A cast aluminium housing on a welding robot's elbow has a round hand port that needs a lid. The port's machined face is 70 mm in diameter round a 42 mm opening, with three M4 threads, 9 mm deep, evenly spaced on a 56 mm circle. The joint is sealed with liquid gasket. Fitters take the lid off now and then to reach the leads behind it. It carries no load beyond a careless hand, but sees spatter, dust and wiping with solvent. Make 1,000 a year.

A flat disc is enough, so I laser-cut it from 5052 aluminium sheet and paint it; it needs no machining.

The disc is 70 mm across, flush with the port's face, so no edge stands out to catch dirt. At 3.04 mm it is stiff enough to press the gasket between screws 48 mm apart, and short M4 × 10 screws still reach about 7 mm into the housing. The three holes are 4.5 mm, which leaves an unbroken sealing band almost 5 mm wide between them and the opening. Three screws also make the lid quick to take off.

The part in FreeCAD (millimetres):

```python
"""Port cover."""

import math

import FreeCAD as App
import Part
from FreeCAD import Vector

PORT_D = 70
PORT_CIRCLE = 56
PORT_T = 3.04


def polar(r, angle, at=(0, 0)):
    return at[0] + r * math.cos(math.radians(angle)), at[1] + r * math.sin(math.radians(angle))


def circle_of(d, count, at=(0, 0), first=None):
    return [polar(d / 2, (180 / count if first is None else first) + 360 * k / count, at) for k in range(count)]


PORT_SCREWS = circle_of(PORT_CIRCLE, 3, first=65)

lid = Part.makeCylinder(PORT_D / 2, PORT_T)
lid = lid.cut([Part.makeCylinder(4.5 / 2, PORT_T, Vector(x, y, 0)) for x, y in PORT_SCREWS])

result = lid
Part.show(result)
```
